Two 6902 ball bearings carry a small drive shaft in a robot's wrist. Their inner rings are pressed onto the Ø15 shaft and must stand 20 mm apart, face to face, while a screw in the shaft's end clamps the whole stack with up to about 5 kN. We need the piece between them. It turns with the shaft, inside a fixed bore of Ø24. It may touch only the inner rings, which are about 19.2 mm across at their faces. It has to slide on by hand after the first bearing is in place. 400 a year.

A plain sleeve does the job. Its length is the 20 mm between the rings, and its end faces must be square, since a leaning face would tilt the bearings when clamped.

The bore is 15.1 mm, so it slides over the press-fit journal by hand yet stays nearly central. The outside is 19 mm, which bears on almost the full face of the inner rings without reaching past them, and clears the fixed bore by 2.5 mm a side.

The section is 104 mm², so 5 kN presses it with 48 MPa, light work for C45. It is turned from bar and blackened.

The model, in build123d:

```python
"""Bearing spacer."""

from types import SimpleNamespace as Sizes
from build123d import *

ROUNDS = {"6814": (70, 90, 10), "6809": (45, 58, 7), "6909": (45, 68, 12), "6902": (15, 28, 7),
          "J1 seal": (55, 72, 8), "J4 seal": (35, 47, 7), "J6 seal": (20, 32, 7), "130 seal": (25, 40, 7), "60 seal": (17, 30, 7)}
WAVE_GAP = 1.5  # a wave washer behind each sliding ring takes up the stack and preloads it: its fitted height


def evenly(count, first=0):
    return [first + 360 * k / count for k in range(count)]


HOUSING = Sizes(spigot=60, nose=34, seat=42, flange=80, flange_end=50, pcd=70, bolts=evenly(6, 30), shoulder=50, journal_at=57, end=76, bearings=(42, 69))
SHAFT = Sizes(collar=ROUNDS["J6 seal"][0], shoulder=18.5, key=(77, 89), spacer=19)
BEVEL_SEATS = HOUSING.bearings[0] + ROUNDS["6902"][2], HOUSING.bearings[1] - WAVE_GAP  # floors: the first takes the gears' thrust, the second a wave washer
SPACER_BORE, SPACER_LENGTH = 15.1, HOUSING.bearings[1] - BEVEL_SEATS[0]

with BuildPart() as spacer:
    Cylinder(SHAFT.spacer / 2, SPACER_LENGTH, align=(Align.CENTER, Align.CENTER, Align.MIN))
    Hole(SPACER_BORE / 2)

result = spacer.part
```
